Each of the two gear pins in a small servo is steadied at its top by a bush in the moulded plastic cover. The pin is 1.99 mm thick, enters from below when the cover is lowered on, and reaches up to 1.95 mm past the bush's lower face, the last 0.3 mm of it chamfered; it leans on the bush with up to 180 N at stall, and a hardened steel gear floats up against that lower face. The cover offers a boss 5.2 mm across with a 3.37 mm hole, 2.1 mm deep with a 0.2 mm lead-in at its mouth, and closed 2.2 mm above the bush's lower face, and a year's servos take 100,000 bushes, running greased.

Straight into the plastic, 180 N on a 2 x 1.65 mm contact, without the pin's chamfer, would be 55 MPa. A bush of 3.4 mm outside diameter and 2.2 mm length, of which 2.1 mm lies in the hole and 2.1 - 0.2 - 0.15 = 1.75 mm bears between the hole's lead-in and the bush's upper chamfer, spreads it to 180 / (3.4 x 1.75) = 30 MPa. It also gives the gear a metal face to rub on.

Brass runs well against hardened steel with grease, and turns quickly from bar. The bore is reamed to 2.0 mm, which leaves the pin 0.01 mm of play.

The outside is knurled and 0.03 mm larger than its hole, so a light press holds it. The closed end takes the thrust.

A 0.15 mm chamfer at the mouth of the bore catches the pin as the cover comes down, and the outer edges are broken by the same amount.

The part in build123d (millimetres):

```python
"""Pin bush. Its outside is knurled, and is drawn plain."""

from build123d import *

LEAD_IN = 0.3
TOOTH_BREAK = 0.15
PIN_BORE = 2.0
BUSH_D = 3.4
BUSH_L = 2.2


def turned(profile, x=0.0, y=0.0):
    """The solid of a (radius, height) outline about an upright axis."""
    with BuildPart() as solid:
        with BuildSketch(Plane.XZ.offset(-y)):
            with Locations((x, 0)):
                Polygon(*profile, align=None)
        revolve(axis=Axis((x, y, 0), (0, 0, 1)))
    return solid.part


def socket(d, mouth, floor, x=0.0, y=0.0, lead=LEAD_IN):
    """A plain hole with a lead-in at its mouth."""
    way = 1 if floor > mouth else -1
    return turned([(0, mouth), (d / 2 + lead, mouth), (d / 2, mouth + way * lead), (d / 2, floor), (0, floor)], x, y)


d = BUSH_D
length = BUSH_L
bore = PIN_BORE
lead = TOOTH_BREAK

r, c = d / 2, TOOTH_BREAK
with BuildPart() as part:
    add(turned([(0, 0), (r - c, 0), (r, c), (r, length - c), (r - c, length), (0, length)]))
    add(socket(bore, 0, length, lead=lead), mode=Mode.SUBTRACT)

result = part.part
```
